This part is the flexible loop of an oil filter wrench. It slips over cans of 73 to 82.5 mm, is drawn tight, and must open again by itself.

Datum: the open loop's centre, X along the handle, Y toward the handle's side. One end is fixed inside a rigid steel shoe, 25.4 mm wide. There the largest can must seat on the band, from 71° to 143° about a centre at (-0.3, 2.1). The other end turns on a 7 mm pin at (9.4, 55.2), between cheeks 20 mm apart. The pin swings on a 25.5 mm radius about (-16.1, 54.0) and pulls with up to 2.26 kN, which also pulls the last stretch before it straight.

A soft cover, up to 1.1 mm thick inside, goes on the half below the centre and needs something to lock into. Expect oil and 80 °C. We need 100,000 a year.

The band must be thin enough to spring and strong enough for 2.26 kN. I use hard 301 stainless strip, 0.5 mm thick. It is 25.4 mm wide to match the shoe and narrows to 19 mm to enter the cheeks, where it carries 2260 / 9.5 = 238 MPa.

The end on the shoe is curved to R41.25, the largest can. The loop is R42.7, which leaves room for the cover. The neck runs out on R45.8; pulled straight it strains 0.25 / 46 = 0.54%, and the pull itself adds 238 / 190,000 = 0.13%. That makes 0.67% on the inner face, only just inside the 0.7% or so that this steel springs back from.

The strip is blanked and its end folded into a teardrop eye with a 7.3 mm seat for the pin. Creases of 2 mm, four thicknesses, avoid cracks. Six spot welds close the eye on a flat 11 mm lap, and the loop is rolled afterwards. Three 2 mm holes let the cover's two layers join.

The model, in CadQuery:

```python
"""Band."""

import cadquery as cq
from math import atan2, cos, degrees, radians, sin

SHEET = 2.5  # shoe, link and handle frame
PLAY = 0.3
BAND_W, NECK_W, BAND_T = 25.4, 19, 0.5
LOOP_R = 42.7  # open; it grips a spin-on filter can of 82.5 mm after about 20 degrees of lever, one of 73 mm after 95
TOE_FLAT = 1.5  # between the shoe's curve and the loop's
LOOP_END = -45  # from here the neck runs out on a wider arc, and then straight at the draw pin
TAPER_AT, TAPER_L, TAPER_BLEND = 20, 8, 10
EYE_SPLAY, CREASE_R = 14, 4 * BAND_T  # the eye is formed to the teardrop that the pull would make of it
LAP_L, LAP_RUNOUT, LAP_GAP = 11, 2, 0.03  # its lap is flat, in line with the pull and clear of the can, so it doesn't flex
EYE_WELDS, WELD_PITCH, WELD_D = (2, 3), 5, 3.5  # two rows of spot welds
KEYS_AT, KEY_D = (220, 270, 320), 2  # holes through which the sleeve's two layers join
SHOE_R = 82.5 / 2  # the largest spin-on filter can of the class
SHOE_ARC = 72
SHOE_MID = 107
EAR_H = 10
EAR_R = 6.5
LINK_W = 15.5
DRAW_AT = 25.5
DRAW_D = 7  # stouter than the fulcrum pin, as the eye loads it between the cheeks
EYE_R = (DRAW_D + PLAY) / 2
LINK_MID = LINK_W / 2 - EAR_R
SHOE_IN = SHOE_R + BAND_T
SHOE_OUT = SHOE_IN + SHEET
SHOE_TAIL, SHOE_TOE = SHOE_MID - SHOE_ARC / 2, SHOE_MID + SHOE_ARC / 2


def polar(radius, angle):
    return cq.Vector(radius * cos(radians(angle)), radius * sin(radians(angle)), 0)


SHOE_C = polar(LOOP_R - SHOE_R, SHOE_TOE) + polar(TOE_FLAT, SHOE_TOE - 90)
FULCRUM = SHOE_C + polar(SHOE_OUT + EAR_H, SHOE_MID)
DRAW = FULCRUM + cq.Vector(DRAW_AT, LINK_MID, 0)
SPLAY = radians(EYE_SPLAY)
LAP_MID = BAND_T + LAP_GAP / 2
EYE_LEG = ((EYE_R + BAND_T + CREASE_R) * cos(SPLAY) - CREASE_R - LAP_MID) / sin(SPLAY)
STRAIGHT = LAP_RUNOUT + LAP_L + (EYE_R + BAND_T + CREASE_R) * sin(SPLAY) + EYE_LEG * cos(SPLAY)
CHORD = DRAW - polar(LOOP_R, LOOP_END)
NECK_R = (CHORD.Length**2 - LAP_MID**2 - STRAIGHT**2) / (2 * (LAP_MID - CHORD.dot(polar(1, LOOP_END))))
NECK_C = polar(LOOP_R - NECK_R, LOOP_END)
NECK_END = degrees(atan2(DRAW.y - NECK_C.y, DRAW.x - NECK_C.x) - atan2(STRAIGHT, NECK_R + LAP_MID))
BAND_START = SHOE_C + polar(SHOE_R + BAND_T / 2, SHOE_TAIL), SHOE_TAIL + 90, BAND_T
LOOP_RUN = [(SHOE_R, SHOE_ARC), TOE_FLAT, (LOOP_R, 360 + LOOP_END - SHOE_TOE)]
EYE_SIDE = [LAP_L, (CREASE_R, EYE_SPLAY), EYE_LEG]
EYE_RUN = [*EYE_SIDE, (EYE_R, -180 - 2 * EYE_SPLAY), *EYE_SIDE[::-1]]
BAND_RUN = [*LOOP_RUN, (NECK_R, NECK_END - LOOP_END), LAP_RUNOUT, *EYE_RUN]


def strip_edge(at, heading, thickness, run):
    """The edge view of a bent strip."""
    side = polar(thickness / 2, heading + 90)
    edge = cq.Sketch().segment(at - side, at + side)
    for step in run:
        radius, angle = step if isinstance(step, tuple) else (0, 0)
        chord = (2 * radius + thickness) * sin(radians(abs(angle) / 2)) if angle else step
        to = at + polar(chord, heading + angle / 2)
        next_side = polar(thickness / 2, heading + angle + 90)
        for start, end in ((at + side, to + next_side), (at - side, to - next_side)):
            if angle:
                half_chord = (end - start).Length / (2 * cos(radians(angle / 4)))
                edge = edge.arc(start, start + polar(half_chord, heading + angle / 4), end)
            else:
                edge = edge.segment(start, end)
        at, side, heading = to, next_side, heading + angle
    return edge.segment(at - side, at + side).assemble()


def on_arc(radius, angle, centre=cq.Vector(0, 0, 0)):
    """The plane that touches an arc: X runs along it, Z outward."""
    return cq.Plane(origin=centre + polar(radius, angle), xDir=polar(1, angle + 90), normal=polar(1, angle))


wide_run = [*LOOP_RUN, (NECK_R, TAPER_AT + degrees(TAPER_L / NECK_R) - LOOP_END)]
band = cq.Workplane("XY").placeSketch(strip_edge(*BAND_START, wide_run)).extrude(BAND_W / 2, both=True)

# taper into the neck
taper_edge = (
    cq.Sketch()
    .polygon([
        (-TAPER_L, BAND_W / 2),
        (-TAPER_L / 2, BAND_W / 2),
        (TAPER_L / 2, NECK_W / 2),
        (2 * TAPER_L, NECK_W / 2),
        (2 * TAPER_L, BAND_W),
        (-TAPER_L, BAND_W),
        (-TAPER_L, BAND_W / 2),
    ])
    .vertices("not(<X or >X)")
    .fillet(TAPER_BLEND)
    .reset()
)
taper = cq.Workplane(on_arc(NECK_R, TAPER_AT, NECK_C)).placeSketch(taper_edge).extrude(SHEET, both=True)
band = band.cut(taper).cut(taper.mirror("XY"))

neck = cq.Workplane("XY").placeSketch(strip_edge(*BAND_START, BAND_RUN)).extrude(NECK_W / 2, both=True)
band = band.union(neck)

# weld nuggets
welds = (
    cq.Workplane(on_arc(NECK_R + BAND_T / 2, NECK_END, NECK_C))
    .center(LAP_RUNOUT + WELD_D + WELD_PITCH / 2, 0)
    .rarray(WELD_PITCH, WELD_PITCH, *EYE_WELDS)
    .circle(WELD_D / 2)
    .extrude(BAND_T)
)
band = band.union(welds)

for key_at in KEYS_AT:
    band = band.cut(cq.Workplane(on_arc(LOOP_R, key_at)).circle(KEY_D / 2).extrude(SHEET, both=True))

result = band
```
